Two upright plates hold a drone's nose camera between its chassis and a guard plate above. Design one to serve on either side. Datum: craft centre and floor, nose toward -y, mm.

- Chassis: top at z 33.5, 1.6 thick. It offers a bonded slot at y -60 for a 4 wide tab.
- Guard plate: underside at z 49, 1.5 thick, with a similar slot at y -79. It is screwed down and presses on the cheek.
- Another plate lies on the chassis up to z 35; at the cheek it runs forward from y -77.9.
- Camera: 19 wide and held from both sides, each by an M2 screw at y -76.2, z 40. The lens's front is at y -89.8 and sees 131 degrees.
- Space beside the camera: 1.5 for the cheek, as the slots are 1.6 wide.
- The camera weighs under 10 g. Bumps reach about ten times gravity.
- 600 a year.

The camera weighs little, so the cheek's main job is to keep it square and stand as a strut between two plates. Phenolic laminate, 1.5 mm thick, is light and stiff enough, and is routed from sheet.

The cheek is as tall as the space between chassis and guard, 15.5 mm, so tightening the guard clamps it. A tab at the foot goes into the chassis slot and one at the top into the guard. Small round reliefs beside each tab let the shoulders sit flat, because a cutter cannot leave a sharp inside corner.

The front part of the lower edge is raised to z 35.2 and clears the plate beneath it by 0.2 mm. The cheek ends at y -83, almost 7 mm behind the lens's front, so it stays out of the picture.

Behind the camera's screw the top edge slopes down to the foot, and a triangular window removes material that carries little. A 2.2 mm hole takes the camera's screw. The outline is flat and unhanded, so one shape serves both sides.

CAD program (CadQuery, mm):

```python
"""Camera cheek, drawn flat: X is the craft's y, Y its height above the floor, and Z the cheek's thickness.
Its foot is bonded into the chassis; it is as tall as the tiers are apart, so the upper guard clamps it."""

import cadquery as cq

M2_CLEAR = 2.2
LEAD_IN = 0.3
DECK = 33.5
PLATE_T = 1.5
STANDOFF_L = 14
LOWER_TOP = DECK + PLATE_T
UPPER = LOWER_TOP + STANDOFF_L
TAB_W = 4
TAB_RELIEF = 0.6
CAM_Y = -81.1
CAM_Z = 40
CAM_SCREW = 4.9
CHEEK_TOP_TAB, CHEEK_FOOT_TAB = -79, -60
CHEEK = [(-83, LOWER_TOP + 0.2, 0.5), (-76, LOWER_TOP + 0.2, 0.6), (-76, DECK, 0), (-55.6, DECK, 0), (-55.6, 36.5, 1), (-72, UPPER, 2), (-83, UPPER, 0)]
CHEEK_WINDOW = [(-73, 36.5, 1), (-60.5, 36.5, 1), (-73, 46, 1)]


def contour(rows):
    """A plate with a closed outline through rows of x, y and corner radius."""
    plate = cq.Workplane("XY").polyline([row[:2] for row in rows]).close().extrude(PLATE_T)
    for x, y, r in rows:
        if r:
            plate = plate.edges(cq.selectors.NearestToPointSelector((x, y, PLATE_T / 2))).fillet(r)
    return plate


tab_centres = [(CHEEK_TOP_TAB, UPPER), (CHEEK_FOOT_TAB, DECK)]
tabs = (
    cq.Workplane("XY")
    .pushPoints(tab_centres)
    .rect(TAB_W, 2 * PLATE_T)
    .extrude(PLATE_T)
    .edges("|Z")
    .fillet(LEAD_IN)
)
reliefs = (
    cq.Workplane("XY")
    .pushPoints([(x + side * (TAB_W / 2 + TAB_RELIEF), y) for x, y in tab_centres for side in (-1, 1)])
    .circle(TAB_RELIEF)
    .extrude(PLATE_T)
)
screw_hole = cq.Workplane("XY").center(CAM_Y + CAM_SCREW, CAM_Z).circle(M2_CLEAR / 2).extrude(PLATE_T)

result = contour(CHEEK).cut(contour(CHEEK_WINDOW)).union(tabs).cut(reliefs).cut(screw_hole)
```
